Rain and spray must not get in under the drone's battery canopy. It is a thin plastic hood whose edge stands 6 mm above a flat plate when shut; a catch pulls it down. It tips forward on a hinge in the middle of its nose, and is opened at every battery change.

Datum: the plate's centre, front at -x. The canopy's edge runs 6.4 mm outside a line of arcs through (-206, 0), (-138, ±127), (0, ±142), (138, ±128) and (169, 0), with corners rounded at 18 mm in front and 30 at the rear. The plate's front edge is at x = -200, so the canopy's nose overhangs it. The hood's wall is 1.4 mm thick, and its edge may land a millimetre off. Make 300 a year.

Soft foam follows a thin formed edge that is never quite flat, and a die cuts the whole outline from sheet in one stroke. One piece has no joints that could leak at the corners.

The foam is 8 mm thick and is squeezed to the 6 mm gap, by a quarter. That takes up unevenness without much force on the catch, and leaves the foam able to recover.

The strip is 6 mm wide. It reaches 1.1 mm outside the canopy's edge and 4.9 inside, so the 1.4 mm wall still lands on foam if it sits a millimetre to either side.

At the nose there is nothing to seal on under the canopy's edge: the strip's outer edge would leave the plate at about 64 mm from the middle. The overhanging nose sheds the rain in front of the plate, but it doesn't keep out spray. A strip that ended at 66 on both sides would leave 132 mm open, with the canopy's edge 6 mm above the plate, and spray blown at the nose would get in. So the foam leaves the canopy's edge at x = -190 and runs straight across the plate behind the hinge, as a bar 6 mm wide in the same piece.

The bar needs an edge to press on it. I ask the canopy's designer for a flat panel across the inside of the nose, with its middle at x = -188: 1.4 mm thick, 164 wide at its foot and about 80 high, cut to the canopy's inside and glued to it all round. The canopy doesn't have this panel yet, and until it does, spray blown at the nose passes over the bar and gets in. Its foot is level with the canopy's edge, and squeezes the bar to the same 6 mm. It stands 18 mm behind the hinge's pin, so it lifts off the foam as the canopy tips. Only the hinge in front of it gets wet. A rubber strip from the canopy to the body's front wall would need slack to let the canopy tip, and would gape at its ends when shut.

Two screw heads in the plate, at (-181, ±67), each take a bite out of the bar and leave it 4 mm wide there. The panel still has 1.3 mm of foam to either side, enough if it lands a millimetre off. Hose the nose from the front and from both sides before the series is made.

The part in build123d (millimetres):

```python
"""Canopy seal. Foam under the canopy's skirt. At the nose, where the skirt overhangs the body, a bar behind the hinge closes it."""

from math import atan2
from build123d import *

BODY_CORNER = 247.5
CANOPY_ROWS = [  # height; then in the plan: nose, front corner (x, y), half width, rear corner (x, y), tail
    (548, -206, -138, 127, 142, 138, 128, 169),
    (578, -203, -134, 122, 139, 137, 125, 167),
    (608, -198, -129, 115, 136, 136, 122, 165),
    (638, -185, -126, 103, 131, 135, 117, 163),
    (668, -150, -118, 83, 116, 132, 103, 158),
    (698, -94, -82, 60, 90, 126, 80, 148),
]
CANOPY_CORNERS = (18, 30)  # radii, front and rear
LIP_W = 6
SEAL_W, SEAL_T = 6, 8
BAR_X, BAR_HALF = -190, 83  # front of the bar under the canopy's nose panel, and half its length
SCREW_HEADS, SCREW_ROOM = [(-181, -67), (-181, 67)], 10  # in the plate, beside the bar


def block(xs, ys, zs, mode=Mode.ADD):
    """A box between the limits given on each axis."""
    return add(Solid.make_box(xs[1] - xs[0], ys[1] - ys[0], zs[1] - zs[0], Plane((xs[0], ys[0], zs[0]))), mode=mode)


def corners_near(sketch, *places):
    """The corners of a sketch that lie nearest to the places given."""
    return [sketch.vertices().sort_by_distance(Vector(place))[0] for place in places]


def canopy_plan(z, nose, front_x, front_y, half, rear_x, rear_y, tail, inset=0.0):
    """A plan section of the canopy: four arcs with round corners, drawn in by inset."""
    with BuildSketch(mode=Mode.PRIVATE) as plan:
        with BuildLine():
            ThreePointArc((front_x, front_y), (nose, 0), (front_x, -front_y))
            ThreePointArc((front_x, -front_y), (0, -half), (rear_x, -rear_y))
            ThreePointArc((rear_x, -rear_y), (tail, 0), (rear_x, rear_y))
            ThreePointArc((rear_x, rear_y), (0, half), (front_x, front_y))
        make_face()
        for x, y, radius in zip((front_x, rear_x), (front_y, rear_y), CANOPY_CORNERS):
            fillet(corners_near(plan, (x, -y), (x, y)), radius)
    arcs = []
    for arc in sorted(plan.edges(), key=lambda e: atan2((e @ 0.5).Y - 1, (e @ 0.5).X)):
        points = [arc @ share + (arc.arc_center - arc @ share).normalized() * inset + (0, 0, z) for share in (0, 0.5, 1)]
        arcs.append(Edge.make_three_point_arc(*(points if points[0].cross(points[2]).Z > 0 else points[::-1])))
    return Wire(arcs)


def lip_plan(z, inset=0.0):
    return canopy_plan(z, *CANOPY_ROWS[0][1:], inset - LIP_W)


with BuildPart() as part:
    for inset, mode in ((-1.5, Mode.ADD), (SEAL_W - 1.5, Mode.SUBTRACT)):
        extrude(Face(lip_plan(0, inset)), SEAL_T, dir=(0, 0, 1), mode=mode)
    block((-BODY_CORNER, BAR_X), (-BODY_CORNER, BODY_CORNER), (0, SEAL_T), Mode.SUBTRACT)
    block((BAR_X, BAR_X + SEAL_W), (-BAR_HALF, BAR_HALF), (0, SEAL_T))
    with Locations(*SCREW_HEADS):
        Hole(SCREW_ROOM / 2)

result = part.part
```
